- Carries one motor of a 5-inch quadcopter. Four are needed per frame, 8,000 a year; one part number is wanted for all corners.
- Datum: frame centre, x to the side, y forward. The arm's axis runs at 38.5° to x; the others mirror it about both axes.
- Motor: axis 107.35 mm out, four M2 screws on a 12 mm circle at 45° to the arm, shaft clip 5 mm across.
- Clamped between two flat plates that end 37.3 mm out, by an M3 screw 32.6 mm out on the axis and an M2 screw at (10, 10) or (12.75, 12.75).
- Keep clear of the plates' openings: a 12 mm square at the centre, 12 x 2.3 mm slots at y ±9.9, side windows with corners at x 10.4, y ±5.5 and x 17.1, y ±8.2, front and rear windows with corners at x ±7.9, y ±13.5 and x ±10.9, y ±16.4.
- Load: 7 N upward at the motor; side blows at the tip in crashes.
- A broken arm must draw out along its axis.
- Carbon-fibre sheet is not available.

With carbon ruled out, I route the arm from 4 mm phenolic laminate, which is light and needs no mould. At the M3 hole the moment is 7 x 74.75 = 523 N mm on about 12.6 mm³, or 42 MPa, which the laminate bears. The shank is 6 mm wide and swells round that hole.

The M2 screw lies off the axis, so the root is lopsided. To serve all corners, the arm is turned over for two of them; both faces therefore have chamfers and hole lead-ins.

Two screws alone resist a side blow poorly, so the root spreads into three fingers between the openings. Two butt on the arm across the frame. The third has a half lap 2.1 mm deep, which leaves 0.2 mm between tongues. Its 35° slant is less than the arm's 38.5°, so the arm still slides out.

The tip runs 16.8 mm past the motor axis and has two windows to save weight. A pear-shaped opening, 5.2 mm wide, clears the shaft clip.

The part in CadQuery (millimetres):

```python
"""Arm."""

import math
import cadquery as cq

MOTOR_SPAN, MOTOR_BASE = 168, 133.7
MOTOR_REACH = math.hypot(MOTOR_SPAN, MOTOR_BASE) / 2
ARM_ANGLE = math.degrees(math.atan2(MOTOR_BASE, MOTOR_SPAN))
ARM_T = 4
EDGE_BREAK, LEAD_IN = 0.3, 0.3
ARM_SCREW_REACH = 32.6
BOARD_PATTERNS = (20, 25.5)  # flight board and video transmitter: the 20 x 20 and 25.5 x 25.5 M2 standards
MOTOR_CIRCLE = 12  # motor face: 4 x M2 on a 12 circle
M2_HOLE = 2.2  # ISO 273, fine
M3_HOLE = 3.1  # close, as it lines the arms up
SHANK_HALF = 3
PAD_HALF, PAD_WAIST = 6.6, 5.4
TIP_REACH = 16.8
SHAFT_CLEARANCE = 5.2
ROOT_PLAY, ROOT_INSET = 0.1, 0.25  # between neighbouring roots, each routed within 0.05; from a root to the plates' windows
LAP_ANGLE, LAP_DEPTH = 35, ARM_T / 2 + ROOT_PLAY  # the half lap that locks a front root to a rear one
WINDOW_R = 0.8  # the least inside radius, a little over the router bit's
CENTRE_WINDOW = 12
TIE_SLOT_Y, TIE_SLOT_L, TIE_SLOT_W = 9.9, 12, 2.3
SIDE_WINDOW_X, LONG_SLOT_Y = 10.4, 13.5  # their inner edges


def turned(x, y, angle):
    """The point (x, y) turned about the origin."""
    c, s = math.cos(math.radians(angle)), math.sin(math.radians(angle))
    return x * c - y * s, x * s + y * c


def on_arm(along, across, radius):
    """A corner given along and across the front arm on the +x side."""
    return *turned(along, across, ARM_ANGLE), radius


def flip_y(corners):
    return [(x, -y, r) for x, y, r in reversed(corners) if y]


def square(pitch, y=0):
    """The four holes of a square pattern."""
    return [(sx * pitch / 2, y + sy * pitch / 2) for sx, sy in QUADRANTS]


def rounded(corners):
    """A flat sketch inside corners (x, y, radius)."""
    points = [(x, y) for x, y, _ in corners]
    sketch = cq.Sketch().polygon([*points, points[0]])
    for x, y, radius in corners:
        sketch = sketch.vertices(cq.selectors.NearestToPointSelector((x, y, 0))).fillet(radius).reset()
    return sketch


QUADRANTS = ((1, 1), (-1, 1), (-1, -1), (1, -1))
MOTOR_HOLES = [(MOTOR_REACH + x, y) for x, y in square(MOTOR_CIRCLE / math.sqrt(2))]
ROOT_HOLES = [(M3_HOLE, [(ARM_SCREW_REACH, 0)]), (M2_HOLE, [turned(pitch / 2, pitch / 2, -ARM_ANGLE) for pitch in BOARD_PATTERNS])]
FINGER_IN, FINGER_OUT = CENTRE_WINDOW / 2 + ROOT_INSET, SIDE_WINDOW_X - ROOT_INSET
LAP_L = (FINGER_OUT - FINGER_IN) / math.cos(math.radians(LAP_ANGLE))
LAP_PLACE = (
    cq.Location((0, 0, 0), (0, 0, 1), -ARM_ANGLE)
    * cq.Location((FINGER_OUT, ROOT_PLAY / 2, 0), (0, 0, 1), -90 - LAP_ANGLE)
    * cq.Location((0, -LAP_L / 2, 0))
)


def arm_root():
    """The root of the front arm on the +x side, whose fingers lie between the plates' windows. Two butt on the other front arm;
    the third ends in a slanted half lap on the rear arm. So the roots lock each other and back up the stack screws against a side blow,
    and an arm that is the wrong way up won't go in"""
    butt, tip, slot_r = ROOT_PLAY / 2, 0.4, TIE_SLOT_W / 2 + ROOT_INSET
    slot_end, low, high, front = TIE_SLOT_L / 2 + ROOT_INSET, TIE_SLOT_Y - slot_r, TIE_SLOT_Y + slot_r, LONG_SLOT_Y - ROOT_INSET
    tongue = LAP_L * math.sin(math.radians(LAP_ANGLE))
    side_finger = [on_arm(16, -SHANK_HALF, 4), (FINGER_OUT, 5.7, 1.4), (FINGER_OUT, butt, tip), (FINGER_IN, butt - tongue, tip), (FINGER_IN, FINGER_IN, 3)]
    front_fingers = [(butt, FINGER_IN, tip), (butt, low, tip), (slot_end, low, 1.3), (slot_end, high, 1.3), (butt, high, tip), (butt, front, tip), (8, front, 1.7)]
    return [*side_finger, *front_fingers, on_arm(20.5, 5.5, 4), on_arm(25, SHANK_HALF, 4)]


def arm_outline():
    """Along +x from the frame's centre."""
    pad = [(-8.7, SHANK_HALF, 4), (-4.8, PAD_HALF + 0.4, 2.2), (-1.8, PAD_WAIST, 3), (1.6, PAD_WAIST, 3), (4.4, PAD_HALF, 3), (TIP_REACH, 1.9, 2.4)]
    swell = [(-5, SHANK_HALF, 3), (0, SHANK_HALF + 1.2, 4), (3.5, SHANK_HALF, 3)]  # round the arm screw
    side = [(ARM_SCREW_REACH + x, y, r) for x, y, r in swell] + [(MOTOR_REACH + x, y, r) for x, y, r in pad]
    root = [(*turned(x, y, -ARM_ANGLE), r) for x, y, r in arm_root()]
    return rounded(root + side + flip_y(side))


def arm_windows():
    """The pear-shaped opening for the motor's shaft clip, and the two windows of the tip."""
    r = SHAFT_CLEARANCE / 2
    pear = [(-5.7, 1.15, 1.2), (-2.6, 1.8, 4), (-1.2, r, 2), (r, r, r - 0.1)]
    tip = [(4.9, 0.5, WINDOW_R), (13.1, 0.5, WINDOW_R), (13.1, 2, WINDOW_R), (6.9, 4.3, WINDOW_R)]
    return [rounded([(MOTOR_REACH + x, y, r) for x, y, r in window]) for window in (pear + flip_y(pear), tip, flip_y(tip))]


arm = cq.Workplane("XY", origin=(0, 0, -ARM_T / 2)).placeSketch(arm_outline()).extrude(ARM_T)
arm = arm.faces("|Z").edges().chamfer(EDGE_BREAK)
for window in arm_windows():
    arm = arm.cut(cq.Workplane("XY", origin=(0, 0, -ARM_T)).placeSketch(window).extrude(2 * ARM_T))

top, floor = ARM_T / 2, ARM_T / 2 - LAP_DEPTH
lap = (
    cq.Workplane("XZ", origin=(0, LAP_L / 2 + LEAD_IN, 0))
    .polyline([(-LEAD_IN, top), (0, top - LEAD_IN), (0, floor), (LAP_L, floor), (LAP_L, top)])
    .close()
    .extrude(LAP_L + 2 * LEAD_IN)
)
arm = arm.cut(cq.Workplane(obj=lap.val().moved(LAP_PLACE)))

arm = arm.copyWorkplane(cq.Workplane("XY", origin=(0, 0, ARM_T / 2))).pushPoints(MOTOR_HOLES).hole(M2_HOLE)
for diameter, places in ROOT_HOLES:
    for side in (1, -1):
        face = cq.Workplane(cq.Plane((0, 0, side * ARM_T / 2), (1, 0, 0), (0, 0, side)))
        arm = (
            arm.copyWorkplane(face)
            .pushPoints([(x, side * y) for x, y in places])
            .cskHole(diameter, diameter + 2 * LEAD_IN, 90, ARM_T)
        )

result = arm
```
